At the rear of a deep drawer for suspension files, this board ties the two side walls together and holds the rear edge of the bottom. The walls are 248 mm high and their inner faces 320.5 mm apart. Each has countersunk holes at 34 and 214 mm above its lower edge for 4 mm wood screws, which reach 28 mm into this board. The 6 mm thick bottom has its underside 8 mm above the same edge and runs 5 mm into the board's front face across the full width. The drawer carries 20 kg and is pulled and shut many times a day in a dry office. 12,000 a year are wanted.

Four screws into the board's ends hold the drawer square, so what counts is how well those ends grip. I use 18 mm MDF: a 4 mm screw on its centre has 7 mm of board on either side. A 12 mm board would leave 4 mm and could split.

The board is 320.5 × 248 mm, as high as the walls, so their upper corners are tied too. The end holes are 2.8 mm across and 29 mm deep, 1 mm deeper than the screws reach, so the points do not wedge the board apart.

A groove 6.5 mm wide and 5.5 mm deep runs along the front face, 8 mm up. It gives the bottom 0.5 mm of play in thickness and depth, and leaves 12.5 mm of board behind. It can run right through, because the walls cover its ends. Sawing, one routed groove and edge boring make the whole piece.

CAD program (FreeCAD, mm):

```python
"""File back."""

import FreeCAD as App
import Part
from FreeCAD import Vector

WIDTH = 400
BOARD = 18
INNER = WIDTH / 2 - BOARD
PILOT = 2.8
LONG_PILOT_DEPTH = 29
SLIDE_GAP = 9.75
WALL = 12
FILE_H = 248
GROOVE_Z = 8
GROOVE_W = 6.5
GROOVE_DEPTH = 5.5
WALL_SCREW_IN = 34
OUTER = INNER - SLIDE_GAP


def wall_screws(height):
    return WALL_SCREW_IN, height - WALL_SCREW_IN


height = FILE_H

half = OUTER - WALL
back = Part.makeBox(2 * half, BOARD, height, Vector(-half, -BOARD / 2, 0))
groove = Part.makeBox(
    2 * half, GROOVE_DEPTH, GROOVE_W, Vector(-half, -BOARD / 2, GROOVE_Z)
)
pilots = [
    Part.makeCylinder(
        PILOT / 2, LONG_PILOT_DEPTH, Vector(side * half, 0, z), Vector(-side, 0, 0)
    )
    for side in (1, -1)
    for z in wall_screws(height)
]

result = back.cut([groove] + pilots)
Part.show(result)
```
